Two levers in a breaker mechanism each turn on a 5 mm pin, midway between two steel side plates. Keep them centred: one sleeve on each side of each lever, all four alike.

From the mechanism's centre plane:
- the levers are 3.04 mm thick, so their faces lie 1.52 mm out;
- the side plates' inner faces lie 18 mm out.

On one pin, a torsion spring with a 6.8 mm bore sits round the sleeve and must stay free to turn. On the other, the edge of the handle's arm comes to rest against the sleeves, between 16.3 and 17.8 mm out. With 150 N on the handle, that is about 260 N on each sleeve. The arm's edge will be cut to suit your outside diameter. Beside each of these two sleeves runs a pull spring, 12.4 mm in outside diameter, which must clear it; with the handle on, the spring's axis passes 9.39 mm from the pin's.

The levers have to swing freely, with grease. Dry indoor air. 240,000 sleeves a year.

A sleeve between flat faces is a piece of tube, so I saw it from stock and tumble off the burrs; no tool is needed.

The room between lever and side plate is 16.48 mm. I cut to 16.28 mm, which leaves 0.2 mm a side for the lever to turn freely and still stay central.

The diameter lies between the 5 mm pin and the 6.8 mm spring bore, and the pull springs hold it below 2 × (9.39 − 6.2) = 6.38 mm. Tube of 6 mm with a 0.4 mm wall gives a bore of 5.2 mm, which slips over the pin, and leaves 0.4 mm all round inside the spring.

Beside the pull springs it leaves 0.19 mm, or 0.09 mm when the sleeve shifts by its 0.1 mm on the pin. Tube of 6.35 mm with a 0.6 mm wall would leave less than 0.02 mm there and could shift 0.075 mm, so the two could rub. I ask the arm's designer to cut its edge to suit 6 mm.

The handle's 260 N lands close to the side plate. The thin wall does not carry it as a ring for long: after 0.2 mm at most, it sits on the solid pin, which takes the load into the plate. Mild steel is enough for that. Zinc plating keeps rust out of the pivot.

CAD program (FreeCAD, mm):

```python
"""Spacer. z = 0 is its end by the lever, 1.62 mm out from the mechanism's centre plane."""

import FreeCAD as App
import Part
from FreeCAD import Vector

PLAY = 0.2
THICK = 3.04
FRAME_HALF = 18
SPACER = (0.4, 6, FRAME_HALF - THICK / 2 - PLAY)  # wall, outside (it clears the pull springs), length


def tube(wall, outside, length):
    outer = Part.makeCylinder(outside / 2, length)
    bore = Part.makeCylinder(outside / 2 - wall, length)
    return outer.cut(bore)


result = tube(*SPACER)
Part.show(result)
```
